The flanks of the microscope's arm are large, plain and grey. We want a dark trim strip on each, two per machine and 900 a year. It carries nothing, but it is wiped with disinfectant every day and must not lift at the edges.

Take the button-head screw in the middle of the flank as datum; its head is 10.5 mm across. A shallow groove runs along the cover below it, from 45.5 to 48 mm down, and reaches 126 mm to either side. The strip goes between screw and groove, on a flat painted ABS face. It is glued on.

This is a flat piece with no load, so sheet is enough: black polycarbonate, 1 mm thick, coloured right through. A scratch doesn't show white as it would in paint, and no mould is needed.

I make it 252 mm long, the same as the groove, so that their ends line up. Between the screw's head and the groove there are 40 mm; a height of 24 mm leaves about 8 mm above and below. That also gives 60 cm² of glue.

The corners are rounded to 2 mm, because a sharp tip is where a cloth would start to peel it. A router cuts the whole outline in one pass, and the same piece fits both flanks. A laser would char polycarbonate and leave stress in its edge, where disinfectant can start cracks.

CAD program (CadQuery, mm):

```python
"""Dark strip. The origin is the middle of its glued face, 25 mm below the screw; x runs along the arm, z outward."""

import cadquery as cq

STRIP = (252, 24, 1)

strip = (
    cq.Workplane("XY")
    .box(*STRIP, centered=(True, True, False))
    .edges("|Z")
    .fillet(2)
)

result = strip
```
